A cabinet door is held shut by a 40 N pot magnet, and this part carries the magnet behind the door's handle. It stands on a flat steel plate with an M3 thread on the magnet's axis. With the door shut, a steel strike faces that plate 27.0 mm away, and the magnet must touch it. The magnet is 16 mm across and 5 mm thick, with a counterbored hole for M3. From the axis, the door's side wall is 15 mm away, and the plate reaches 14 mm toward it and 19 mm the other way. Screw heads 9 mm across stand on the plate 58 mm above and below. The part takes the knock each time the door closes; 600 are needed a year.

The height follows from the gap: 27.0 less the 5 mm magnet leaves 22.0 mm. The shape is a stub on a long foot. The stub narrows to 21 mm across at its end, enough to back the whole magnet. The foot is 26 mm wide, so it stays on the plate and 2 mm off the door's side. It is 76 mm long, which keeps a part on one central screw from rocking and still clears the other heads.

I mould it in ABS as a shell open toward the plate, with 2.5 mm walls so that it cools evenly, and with draft on every wall. A boss round the screw hole runs from the plate up to the end wall. The M3 screw then clamps magnet and holder through a straight column, and closing knocks go the same way instead of bending the shell.

The model, in FreeCAD:

```python
"""Magnet holder."""

import math

import FreeCAD as App
import Part
from FreeCAD import Vector

T11 = 3.04
MOULDED_WALL, INSIDE_R, BOSS_ROOT_R = 2.5, 1.25, 0.8
HANDLE_BACK = -30
MAGNET_H = 5
HOLDER_H = -HANDLE_BACK - T11 - MAGNET_H


def window(w, h, r, z):
    """A rounded rectangle around the Z axis."""
    x, y = w / 2 - r, h / 2 - r
    k = r * math.sqrt(0.5)
    edges = []
    for start, cx, cy, mid, end, following in (
        ((x, -y - r), x, -y, (k, -k), (x + r, -y), (x + r, y)),
        ((x + r, y), x, y, (k, k), (x, y + r), (-x, y + r)),
        ((-x, y + r), -x, y, (-k, k), (-x - r, y), (-x - r, -y)),
        ((-x - r, -y), -x, -y, (-k, -k), (-x, -y - r), (x, -y - r)),
    ):
        edges.append(Part.Arc(Vector(*start, z), Vector(cx + mid[0], cy + mid[1], z), Vector(*end, z)).toShape())
        edges.append(Part.LineSegment(Vector(*end, z), Vector(*following, z)).toShape())
    return Part.Wire(edges)


def prism(w, h, r, height, taper):
    """A rounded block that narrows upwards."""
    d = height * math.tan(math.radians(taper))
    return Part.makeLoft([window(w, h, r, 0), window(w - 2 * d, h - 2 * d, r - d, height)], True, True)


def level(piece, z):
    """The flat face of a piece at a height."""
    return [f for f in piece.Faces if isinstance(f.Surface, Part.Plane) and abs(f.CenterOfMass.z - z) < 0.1][0]


def inner_edges(face):
    return [e for w in face.Wires if not w.isSame(face.OuterWire) for e in w.Edges]


wall, deck = MOULDED_WALL, 10


def body(inset, r):
    """The deck and its tower, with the tower's top edge rounded."""
    base = prism(26 - 2 * inset, 76 - 2 * inset, 12.5 - inset, deck - inset, taper=4)
    height = HOLDER_H - inset
    tower = Part.makeCone(11.5 - inset, 10.5 - inset, height)
    tower = tower.makeFillet(r, [e for e in tower.Edges if e.CenterOfMass.z > height - 0.1])
    return base.fuse(tower).removeSplitter()


holder = body(0, 2).cut(body(wall, INSIDE_R))
boss = Part.makeCone(3.8, 4.1, HOLDER_H - 1)  # the screw clamps through this boss
holder = holder.fuse(boss).removeSplitter()
holder = holder.makeFillet(INSIDE_R, level(holder, deck - wall).OuterWire.Edges + inner_edges(level(holder, deck)))
holder = holder.makeFillet(BOSS_ROOT_R, inner_edges(level(holder, HOLDER_H - wall)))
holder = holder.cut(Part.makeCone(2.1, 1.8, HOLDER_H))

result = holder
Part.show(result)
```
